- Housing of a tilting camera in the nose of a toy quadcopter; it turns 90 degrees, from level to straight down.
- Datum: middle of the tilt axis, head level; x aft, y left, z down.
- Nose opening: 21.6 mm wide; beside the head its walls are cut away to y = ±12.7 mm for axles, link and spring. Bearings: 3.2 mm bores in webs from y = 12.8 to 13.9 mm on both sides, open for clicking in.
- Camera: 8 x 8 x 2.6 mm body with a lens barrel 6.4 mm across and 3.4 mm long, looking forward; a trim ring 13.6 x 1.2 mm surrounds it. Its ribbon, 8 mm wide, leaves aft through the lid's lower edge at z = 9.2.
- Rear lid: meets the shell at x = 6.3, with two 1.6 mm holes at y = ±6.5 for 1.4 x 4 mm tapping screws.
- Drive link, left: 1.1 mm thick from y = 10.1, with a 1.8 mm eye and a 1.1 mm wide keyway that points along the link; in use the link runs aft and 15 degrees upward, and a slot at its far end lets a knock swing the head down. Eye at x = -3.75, z = 6.5.
- Return spring, right: hooks on at x = 3.5, y = -11.2, z = -3.5, pulling up to 0.7 N.
- Knock on the barrel's lower edge, at x = -11.8, y = 0, z = 8.2: 30 N aft.
- 100,000 a year.

The head is a drum of 10.8 mm radius about the tilt axis. It is 19.6 mm wide, which leaves 1 mm to each side of the opening.

ABS, moulded along the lens with 1.2 mm walls that draft thins to 0.9 mm at the lid, lets one pull form the barrel, the camera's pocket and both screw posts. The mould parts through the axles. The pins for link and spring sit on small flats that run out to that parting, so they need no slides.

The axles are 3 mm in the bearings, with 4 mm shoulders that stop 0.2 mm short of the webs. The 30 N knock lands midway between them and puts 15 N on each; with 3.5 mm of lever, the 4 mm root sees about 8 MPa. It strikes 8.2 mm below the axis, so the head swings down; the link's slot keeps this load off the link's pin.

The link's pin ends in a tab that passes the keyway in one position only, so turning the link locks it without a clip. The spring's pin has a head to keep the hook on. A short brow stands over the lens.

CAD program (build123d, mm):

```python
"""Camera shell."""

import functools
import math
from build123d import *

DRAFT = 1
LEAD_IN = 0.3
SCREW_D = 1.4
SCREW_L = 4
PILOT_D = 1.1
HEAD_R, HEAD_HALF, HEAD_REAR, HEAD_DRAFT, HEAD_WALL = 10.8, 9.8, 6.3, 2, 1.2
RIBBON_W = 8
BARREL_R, BARREL_FACE, BARREL_BLEND, BARREL_EDGE_R = 9.2, -11.8, 1.2, 0.5
BEZEL_D, BEZEL_T = 13.6, 1.2
AXLE_D = 3
WEB_Y = 12.8
WEB_T = 1.1
HEAD_SCREW_Y = 6.5
CRANK = 7.5
LINK_SLOPE = 15
PIN_D = 1.6
LINK_Y = 10.1
LINK_T = 1.1
TILT = 90
CRANK_LEAN = TILT / 2 - LINK_SLOPE  # the link's pin swings 45 degrees to each side of the square to the link
BAYONET = (1.7, 0.9)  # reach and thickness of the tab that keeps the link on the head's pin
SPRING_ARM = 5
SPRING_Y = -11.2
ANCHOR_D = 1.2
MODULE_T = 2.6
LENS_D = 6.4
LENS_L = 3.4
POST_D = 3.2
TAN = math.tan(math.radians(DRAFT))


def polar(r, angle):
    return r * math.cos(math.radians(angle)), r * math.sin(math.radians(angle))


LINK_PIN, SPRING_PIN = polar(CRANK, 90 + CRANK_LEAN), polar(SPRING_ARM, -TILT / 2)  # x and z from the head's pivot


def both_sides(points):
    """An outline from its half at +y, listed along x."""
    return [*points, *[(x, -y) for x, y in reversed(points) if y]]


def block(xs, ys, zs):
    """A box between two values on each axis."""
    low = [min(v) for v in (xs, ys, zs)]
    return Solid.make_box(*[max(v) - min(v) for v in (xs, ys, zs)], Plane(low))


def post(d, z0, z1, at=(0, 0), draft=DRAFT):
    """A round post or core pin that is d across at z0 and narrows toward z1."""
    place, shrink = Plane((*at, z0), z_dir=(0, 0, z1 - z0)), abs(z1 - z0) * math.tan(math.radians(draft))
    return Solid.make_cone(d / 2, d / 2 - shrink, abs(z1 - z0), place) if draft else Solid.make_cylinder(d / 2, abs(z1 - z0), place)


def rod(d, a, b):
    return Solid.make_cylinder(d / 2, (Vector(b) - Vector(a)).length, Plane(a, z_dir=Vector(b) - Vector(a)))


def pin(d, a, b):
    """A rod with a lead-in at its end b."""
    length = (Vector(b) - Vector(a)).length
    return Plane(a, z_dir=Vector(b) - Vector(a)) * turned([(0, 0), (d / 2, 0), (d / 2, length - LEAD_IN), (d / 2 - LEAD_IN / 2, length), (0, length)])


def pilot(z0, z1, at):
    """The hole for a tapping screw, with a lead-in at its mouth z0."""
    neck = z0 + math.copysign(LEAD_IN, z1 - z0)
    return Pos(*at) * turned([(0, z0), (SCREW_D / 2, z0), (PILOT_D / 2, neck), (PILOT_D / 2, z1), (0, z1)])


def rib(xs, ys, z0, z1, draft=DRAFT):
    """A rib or core blade with its root at z0, which narrows toward z1."""
    with BuildPart() as part:
        with BuildSketch(Plane((sum(xs) / 2, sum(ys) / 2, z0), x_dir=(1, 0, 0), z_dir=(0, 0, z1 - z0))):
            Rectangle(abs(xs[1] - xs[0]), abs(ys[1] - ys[0]))
        extrude(amount=abs(z1 - z0), taper=draft)
    return part.part


def plan(points, inset=0, corner=0):
    """A polygon with rounded corners, drawn in by inset."""
    with BuildSketch() as sketch:
        area = sum(a[0] * b[1] - a[1] * b[0] for a, b in zip(points, [*points[1:], points[0]]))
        Polygon(*(points if area > 0 else points[::-1]), align=None)
        if inset:
            offset(amount=-inset, kind=Kind.INTERSECTION, mode=Mode.REPLACE)
        if corner:
            fillet(sketch.vertices(), corner - inset)
    return sketch.sketch


def rounded(points, corners):
    """A polygon with the corners {index: radius} rounded."""
    with BuildSketch() as sketch:
        add(plan(points))
        for index, radius in corners.items():
            fillet(sketch.vertices().sort_by_distance((*points[index], 0))[0], radius)
    return sketch.sketch


def turned(points, start=0, sweep=360, corners=None):
    """A solid of revolution about z from its section (radius, height)."""
    with BuildPart() as part:
        with BuildSketch(Plane.XZ.rotated((0, 0, start))):
            add(rounded(points, corners or {}))
        revolve(axis=Axis.Z, revolution_arc=sweep)
    return part.part


def pair(*shapes):
    """The shapes and their mirror images on the other side of the aircraft."""
    return [s for shape in shapes for s in (shape, shape.mirror(Plane.XZ))]


def drum(inset):
    r, half = HEAD_R - inset, HEAD_HALF - inset
    rear = HEAD_REAR + 0.5 * bool(inset)
    lean = math.radians(-DRAFT if inset else HEAD_DRAFT)
    with BuildPart() as part:
        with BuildSketch(Plane.XZ):
            with BuildLine():
                start = (r * math.sin(lean), r * math.cos(lean))
                end = (rear, start[1] - (rear - start[0]) * math.tan(lean))
                ThreePointArc(start, (-r, 0), (start[0], -start[1]))
                Polyline(start, end, (rear, -end[1]), (start[0], -start[1]))
            make_face()
        extrude(amount=HEAD_HALF + 1, both=True)
        sides = [(-HEAD_R - 1, half - (HEAD_R + 1) * TAN), (0, half), (rear + 1, half + (rear + 1) * TAN * (1 if inset else -1))]
        with BuildSketch():
            add(plan(both_sides(sides[::2] if inset else sides)))
        extrude(amount=HEAD_R + 1, both=True, mode=Mode.INTERSECT)
        fillet([e for e in part.edges() if abs(e.center().Y) > half - 1 and e.center().X < rear - 0.1 and not (abs(e.center().X) < 0.01 and abs(e.center().Z) < 1)], 0.5 if inset else 1.5)
    return part.part


def along_x(shape):
    """A shape drawn along z, laid along x."""
    return Rot(0, 90, 0) * shape


def head_screws():
    return [(0, HEAD_SCREW_Y), (0, -HEAD_SCREW_Y)]


def ribbon_notch():
    return block((HEAD_REAR - 1.7, HEAD_REAR + 2), (-RIBBON_W / 2 - 0.6, RIBBON_W / 2 + 0.6), (HEAD_R - 2.4, HEAD_R + 1))


def head_room(inset):
    with BuildPart() as room:
        add(drum(inset))
        add(along_x(post(2 * (BARREL_R - inset) + 0.2, -1, BARREL_FACE + BEZEL_T + inset * 0.8)))
    return room.part


def pin_land(at):
    """A flat that runs from the head's widest line to a pin on its left side; the mould parts along it"""
    (x, z), face = at, LINK_Y - 0.1
    end = x + math.copysign(1.1, x)
    with BuildPart() as land:
        with BuildSketch(Plane.XY.offset(z)):
            add(plan([(0, face - 0.7), (0, face - abs(x) * TAN), (x, face), (end, face - 0.05), (end, face - 0.7)]))
        extrude(amount=1.1, both=True)
    return land.part


def link_pin():
    """The link goes over its tab while it points ahead, and is then turned back"""
    (x, z), (reach, thick), neck = LINK_PIN, BAYONET, LINK_Y + LINK_T + 0.2
    return pin_land(LINK_PIN) + [pin(PIN_D, (x, HEAD_HALF - 0.3, z), (x, neck + thick, z)), block((x - reach, x), (neck, neck + thick), (z - thick / 2, z + thick / 2))]


def spring_pin():
    """Headed, for the spring's hook"""
    (x, z), neck = SPRING_PIN, 0.4 - SPRING_Y
    return (pin_land(SPRING_PIN) + [rod(ANCHOR_D, (x, HEAD_HALF - 0.3, z), (x, neck, z)), pin(ANCHOR_D + 0.7, (x, neck, z), (x, neck + 0.9, z))]).mirror(Plane.XZ)


@functools.cache
def make_camera_shell():
    front = BARREL_FACE + BEZEL_T + 0.5
    shoulder = BARREL_FACE + 0.2 + LENS_L
    with BuildPart() as inner:  # the module's pocket and two screw posts
        add(rib((-5.1, 5.1), (-5.1, 5.1), front, shoulder + 2))
        add([post(POST_D + 0.4, front, HEAD_REAR, at) for at in head_screws()])
        add(pair(rib((-0.8, 0.8), (HEAD_SCREW_Y, HEAD_HALF - 0.8), front, HEAD_REAR - 1.2, 0.5)))
        add([block((-4.1, 4.1), (-4.1, 4.1), (shoulder, shoulder + MODULE_T)), rib((-4.2, 4.2), (-4.2, 4.2), HEAD_REAR + 1, shoulder + MODULE_T, 0.5)], mode=Mode.SUBTRACT)
        add([pilot(HEAD_REAR, HEAD_REAR - SCREW_L, at) for at in head_screws()], mode=Mode.SUBTRACT)
    hood = turned([(7.4, BARREL_FACE + 0.8), (BARREL_R - 0.1, BARREL_FACE + 0.8), (BARREL_R - 0.2, BARREL_FACE - 1.6), (7.5, BARREL_FACE - 1.6)], -36, 72, {2: 0.4, 3: 0.4})
    with BuildPart() as shell:
        add(drum(0))
        add(along_x(turned([(0, -1), (BARREL_R + 0.15, -1), (BARREL_R - 0.05, BARREL_FACE), (0, BARREL_FACE)], corners={2: BARREL_EDGE_R})))
        fillet(shell.faces().filter_by(GeomType.CONE).edges().filter_by(GeomType.BSPLINE), BARREL_BLEND)
        add(along_x(hood))
        add([head_room(HEAD_WALL), ribbon_notch()], mode=Mode.SUBTRACT)
        add(along_x(inner.part))
        add([along_x(post(BEZEL_D + 0.2, BARREL_FACE, BARREL_FACE + BEZEL_T, draft=0)), along_x(post(LENS_D + 0.2, BARREL_FACE, shoulder, draft=0))], mode=Mode.SUBTRACT)
        side = HEAD_HALF - 0.3
        add(pair(rod(AXLE_D + 1, (0, side, 0), (0, WEB_Y - 0.2, 0)), pin(AXLE_D, (0, side, 0), (0, WEB_Y + WEB_T + 0.1, 0))))
        add([link_pin(), spring_pin()])
    return shell.part


result = make_camera_shell()
```
